A shelf corner in a storage cabinet hangs on this small piece, and the user must be able to move it to another height by hand. It fits a slot 17 mm wide and 9 mm high in an upright of 0.8 mm painted sheet, with 18 mm of free depth behind. The shelf's end flange is 0.6 mm thick, painted, and its outer face runs 2.45 mm inside the upright's face. The flange has a notch 17 mm wide and 3 mm high at each upright, and the shelf must not slide forward out of place. The load is 123 N straight down. With sixteen in each cabinet, 320,000 are needed a year.

At 320,000 a year a progressive die pays, and one bent strip can do the whole job: an S with a hook at each end. I use 1.2 mm DC01 steel, tumbled and zinc plated.

The upper hook goes through the slot and down behind the sheet. It is about 7 mm high, so it passes the 9 mm slot, and its 1.5 mm gap clears the painted 0.8 mm sheet. The lower hook has a 2.4 mm gap for the shelf's flange and a 7 mm lip to keep it in.

The clip is 16 mm wide, so it sits in the flange's 17 mm notch and stops the shelf from sliding. The load keeps both hooks seated; lifting the shelf frees them.

The flange hangs 1.8 mm from the middle of the strip: 123 × 1.8 = 221 N·mm, or 84 MPa where a 5 mm hole leaves 11 mm of the body's width. That hole guides the strip through the die.

The part in FreeCAD (millimetres):

```python
"""Clip. S-hook: the upper hem hangs in a slot, the lower one takes the shelf's end flange."""

import FreeCAD as App
import Part
from FreeCAD import Vector

STRIP = 1.2
DIE_PILOT = 5  # hole that leads a strip through its die
CLIP_W, CLIP_DROP, CLIP_HOOK, CLIP_LIP = 16, 18, 5, 7
HOOK_GAP, SEAT_GAP = 1.5, 2.4  # inside the clip's upper and lower hem

body, hook, seat = STRIP / 2, (HOOK_GAP + STRIP) / 2, (SEAT_GAP + STRIP) / 2


def point(y, z):
    return Vector(-CLIP_W / 2, y, z)


def line(*ends):
    return Part.LineSegment(*[point(*p) for p in ends]).toShape()


def arc(*points):
    return Part.Arc(*[point(*p) for p in points]).toShape()


profile = Part.Wire([
    line((-2 * hook, -CLIP_HOOK), (-2 * hook, 0)),
    arc((-2 * hook, 0), (body - hook, hook + body), (STRIP, 0)),
    line((STRIP, 0), (STRIP, -CLIP_DROP)),
    arc((STRIP, -CLIP_DROP), (body + seat, -CLIP_DROP - seat + body), (2 * seat, -CLIP_DROP)),
    line((2 * seat, -CLIP_DROP), (2 * seat, CLIP_LIP - CLIP_DROP)),
    line((2 * seat, CLIP_LIP - CLIP_DROP), (2 * seat + STRIP, CLIP_LIP - CLIP_DROP)),
    line((2 * seat + STRIP, CLIP_LIP - CLIP_DROP), (2 * seat + STRIP, -CLIP_DROP)),
    arc((2 * seat + STRIP, -CLIP_DROP), (body + seat, -CLIP_DROP - seat - body), (0, -CLIP_DROP)),
    line((0, -CLIP_DROP), (0, 0)),
    arc((0, 0), (body - hook, hook - body), (-HOOK_GAP, 0)),
    line((-HOOK_GAP, 0), (-HOOK_GAP, -CLIP_HOOK)),
    line((-HOOK_GAP, -CLIP_HOOK), (-2 * hook, -CLIP_HOOK)),
])
clip = Part.Face(profile).extrude(Vector(CLIP_W, 0, 0))
pilot = Part.makeCylinder(DIE_PILOT / 2, STRIP, Vector(0, 0, -CLIP_DROP / 2), Vector(0, 1, 0))

result = clip.cut(pilot)
Part.show(result)
```
